The lid closes a pool cleaner's dry pod against 0.3 bar and carries both pump motors; 50,000 a year. Heights are from the floor, angles from x. The tub's rim is at 101 mm, with a seal bore of 136.25 mm from 95.7 to 99.5 mm for a 131 x 3 mm O-ring, six ST2.9 screws on an 80 mm radius every 60 degrees from 30, and a 3 mm key at 15 degrees. The motors, 36 x 57 mm but 38 mm across from 12 to 42 mm below their faces, hang at y = ±32 mm, faces at 126 mm: 13 mm pilot, two M3 holes 25 mm apart, whose screws come from above with bonded sealing washers 7.5 mm across under their heads, 3.175 mm shaft, 10 x 4 mm lip seal. Impellers from 140 mm up have 0.75 mm of tip gap, so they mustn't tilt. Four posts from above, 6.6 mm thick and screwed from below, end at 104 mm on an 82 mm radius at 55, 120, 240 and 300 degrees.

Pressure shuts this lid: 0.03 N/mm² over a 68 mm radius is about 440 N inward. So I seal radially. The O-ring sits on a spigot with 2.25 mm of room for its 3 mm cord, a squeeze of 25%, and the screws needn't press it.

The same force dishes the top and tilts the motors, so three ribs, 2 mm thick and 19 mm deep, cross the hollow beside and between them. The top is 3 mm, raised to 129 mm so that the motors fit below.

Each motor is centred by its pilot in a 13.15 mm bore. Above it a small tower holds the lip seal from 131.5 mm, under the impeller. Its two screws pass through the wet top, so the bonded washers must seal their holes; plain ones would let water into the pod. Ears take the six lid screws and the four posts, with collars to centre the pod, and a notch fits the key.

It is moulded in ABS and parted under the flange, so one polished core forms the spigot and no parting line crosses the seal.

CAD program (CadQuery, mm):

```python
"""Pod lid."""

from math import cos, radians, sin, tan
import cadquery as cq

DRAFT = 0.75
CLEAR, BOSS = 3.3, 6.6  # thread-forming screws ST2.9
PUMP_Y = 32
POST_R, POST_ANGLES = 82, (55, 120, 240, 300)  # the odd post clocks the pod
POD_WALL = 3
POD_R = 59
POD_RIM_R = 75.5
POD_RIM_Z = 101
POD_TOP = 129
LID_Z, MOTOR_Z = POD_RIM_Z + POD_WALL, POD_TOP - POD_WALL
SEAL_BORE = 131
SEAL_CORD = 3
GLAND_GAP = 2.25
GLAND_Z1 = 99.5
SPIGOT_Z, SPIGOT_T, SPIGOT_PLAY = 92.5, 2.8, 0.55
LID_SCREW_R, LID_SCREW_ANGLES, KEY_ANGLE, KEY_R, KEY_W = 80, range(30, 360, 60), 15, 72, 3
LID_RIB_X, LID_RIB_Z, LID_RIB_T = 21.5, 107, 2
MOTOR_PILOT = 13
MOTOR_HOLES = 25
LIP_SEAL_D, LIP_SEAL_H, LIP_SEAL_Z = 10, 4, 131.5


def on_circle(radius, angles):
    return [(radius * cos(radians(a)), radius * sin(radians(a))) for a in angles]


def turned(*points):
    """A profile of (r, z) revolved about z."""
    return cq.Workplane("XZ").polyline(points).close().revolve(360, (0, 0, 0), (0, 1, 0))


def round_edge(body, radius, fillet):
    """Fillet the circular edge of the given radius."""
    return body.edges("%CIRCLE").filter(lambda e: abs(e.radius() - radius) < 0.001).fillet(fillet)


SEAL_R = (SEAL_BORE + SEAL_CORD) / 2
SPIGOT_R, GLAND_R = SEAL_R - GLAND_GAP / 2, SEAL_R + GLAND_GAP / 2


def make_pod_lid():
    lip, seal_top = SPIGOT_R - SPIGOT_T, LIP_SEAL_Z + LIP_SEAL_H
    lid = turned(
        (0, POD_TOP), (56.5, POD_TOP), (57.5, LID_Z), (POD_RIM_R, LID_Z), (POD_RIM_R, POD_RIM_Z),
        (GLAND_R - SPIGOT_PLAY + 0.1, POD_RIM_Z), (GLAND_R - SPIGOT_PLAY, GLAND_Z1),
        (SPIGOT_R + 0.02, GLAND_Z1), (SPIGOT_R - 0.04, SPIGOT_Z + 1), (SPIGOT_R - 0.6, SPIGOT_Z),
        (lip + 0.2, SPIGOT_Z), (lip, POD_RIM_Z), (54.6, POD_RIM_Z), (53.6, MOTOR_Z), (0, MOTOR_Z),
    )
    for radius, fillet in ((56.5, 5), (57.5, 1.5), (53.6, 2)):
        lid = round_edge(lid, radius, fillet)

    # Ribs beside and between the motors keep the top flat under 3 m of water, and the impellers in the middle of their shrouds
    rib_top = MOTOR_Z + 0.5
    rib_plane = cq.Workplane("XY", origin=(0, 0, rib_top))
    rib_limit = turned(
        (0, LID_Z), (55.5, LID_Z), (55.5 - (POD_TOP - LID_Z) * tan(radians(2.3)), POD_TOP), (0, POD_TOP)
    )
    for x, width, length in (
        (-LID_RIB_X, LID_RIB_T, 2 * POD_R),
        (LID_RIB_X, LID_RIB_T, 2 * POD_R),
        (0, 2 * POD_R, LID_RIB_T),
    ):
        rib = rib_plane.moveTo(x, 0).rect(width, length).extrude(LID_RIB_Z - rib_top, taper=0.55)
        lid = lid.union(rib.intersect(rib_limit))

    key_r0, key_r1 = KEY_R - 0.3, POD_RIM_R + 1
    key = (
        cq.Workplane("XY", origin=(0, 0, LID_Z))
        .moveTo((key_r0 + key_r1) / 2, 0)
        .rect(key_r1 - key_r0, KEY_W + 0.4)
        .extrude(POD_RIM_Z - LID_Z, taper=DRAFT)
    )
    lid = lid.cut(key.rotate((0, 0, 0), (0, 0, 1), KEY_ANGLE))

    rim = cq.Workplane("XY", origin=(0, 0, POD_RIM_Z))
    for r, angles, half in ((LID_SCREW_R, LID_SCREW_ANGLES, 4), (POST_R, POST_ANGLES, 5.2)):
        ear = (
            rim.moveTo(POD_RIM_R - 3, -half)
            .lineTo(r, -half)
            .threePointArc((r + half, 0), (r, half))
            .lineTo(POD_RIM_R - 3, half)
            .close()
            .extrude(LID_Z - POD_RIM_Z, taper=DRAFT)
        )
        for a in angles:
            lid = lid.union(ear.rotate((0, 0, 0), (0, 0, 1), a))
        lid = lid.cut(rim.pushPoints(on_circle(r, angles)).circle(CLEAR / 2).extrude(LID_Z - POD_RIM_Z))

    # collars centre the pod on the duct plate's posts
    collar = turned(
        (BOSS / 2 + 0.12, LID_Z), (5, LID_Z), (4.95, LID_Z + 1.8),
        (BOSS / 2 + 0.6, LID_Z + 1.8), (BOSS / 2 + 0.15, LID_Z + 1.2),
    )
    for x, y in on_circle(POST_R, POST_ANGLES):
        lid = lid.union(collar.translate((x, y, 0)))

    seal_boss = turned(
        (0, POD_TOP), (8.5, POD_TOP), (8.4, LIP_SEAL_Z + 0.5),
        (7.4, LIP_SEAL_Z + 1.5), (7.3, seal_top), (0, seal_top),
    )
    # Motor pilot, shaft hole and lip seal seat; the pilot has its full size half-way down
    pilot_r, pilot_h, lead = (MOTOR_PILOT + 0.15) / 2, 4.1, 0.4
    taper = pilot_h / 2 * tan(radians(0.55))
    motor_bore = turned(
        (0, MOTOR_Z), (pilot_r + taper + lead, MOTOR_Z), (pilot_r + taper, MOTOR_Z + lead),
        (pilot_r - taper, MOTOR_Z + pilot_h), (2.5, MOTOR_Z + pilot_h), (2.5, LIP_SEAL_Z),
        (LIP_SEAL_D / 2, LIP_SEAL_Z), (LIP_SEAL_D / 2, seal_top - lead),
        (LIP_SEAL_D / 2 + lead, seal_top), (0, seal_top),
    )
    for y in (-PUMP_Y, PUMP_Y):
        lid = lid.union(seal_boss.translate((0, y, 0))).cut(motor_bore.translate((0, y, 0)))

    motor_screws = (
        cq.Workplane("XY", origin=(0, 0, MOTOR_Z))
        .rarray(MOTOR_HOLES, 2 * PUMP_Y, 2, 2)
        .circle(3.3 / 2)
        .extrude(POD_TOP - MOTOR_Z)
    )
    return lid.cut(motor_screws)


result = make_pod_lid()
```
